The nose of a 510 g robot slides on this part, over painted boards and tape. Heights are from the floor.

- Above it is a metal post, 5.5 mm in diameter, its end face at 2 mm. An M3 thread runs 8 mm up into it.
- A sensor housing begins 6 mm behind the post's axis, from 1.5 mm up.
- It carries 1.5 N while driving and 37 N when a hand leans on the robot.
- It must ride up board joints of 1 mm from any side, as the robot also pivots.
- It takes a 20 N knock from the front at its rim.
- It must not scratch the boards, and it is replaced when worn.
- Five a year, plus spares.

Only 2 mm lies between the floor and the post, and an M3 pan head alone is 2.4 mm high. So the foot and its threaded stud are one piece, turned from acetal, which slides well and is softer than a metal foot on paint.

The foot is 11 mm across, which leaves 0.5 mm to the sensor housing. A flat of 3 mm touches the floor, at 0.2 MPa while driving and 5 MPa under the hand. From there a round flank of 5.6 mm radius climbs 1.7 mm to a thin rim. At a 1 mm joint its slope is about 35 degrees, the same from every side.

The stud is 7.5 mm long, so it stays within the 8 mm thread. Its first 1.5 mm is relieved to 2.3 mm, which lets the shoulder seat on the post. The 20 N knock shears that neck at about 5 MPa. It also bends it, since the neck stands clear of the thread: from the lower edge of the rim the lever is 1.8 mm, which gives up to 30 MPa. Acetal yields at about 65 MPa, so the neck holds.

The part in OpenSCAD (millimetres):

```openscad
// Skid foot. A shallow acetal dome with an M3 stud.

$fn = 96;

EDGE = 0.3;  // edge break and lead-in
// the dome rises past the underside of the sensor housing
FOOT_D = 11;
FOOT_H = 2;
FOOT_FLAT = 3;
FOOT_RIM = 0.3;
STUD_D = 3;
STUD_L = 7.5;
STUD_RELIEF_D = 2.3;
STUD_RELIEF_L = 1.5;
FOOT_DOME_R = (pow((FOOT_D - FOOT_FLAT) / 2, 2) + pow(FOOT_H - FOOT_RIM, 2)) / (2 * (FOOT_H - FOOT_RIM));

top = FOOT_H + STUD_L;
dome_angle = asin((FOOT_D - FOOT_FLAT) / 2 / FOOT_DOME_R);
dome_steps = 24;

rotate_extrude()
    polygon(concat(
        [[0, 0]],
        [for (i = [0 : dome_steps])
            let (a = dome_angle * i / dome_steps)
            [FOOT_FLAT / 2 + FOOT_DOME_R * sin(a), FOOT_DOME_R * (1 - cos(a))]],
        [
            [FOOT_D / 2, FOOT_H],
            [STUD_RELIEF_D / 2, FOOT_H],
            [STUD_RELIEF_D / 2, FOOT_H + STUD_RELIEF_L],
            [STUD_D / 2, FOOT_H + STUD_RELIEF_L],
            [STUD_D / 2, top - EDGE],
            [STUD_D / 2 - EDGE, top],
            [0, top]
        ]
    ));
```
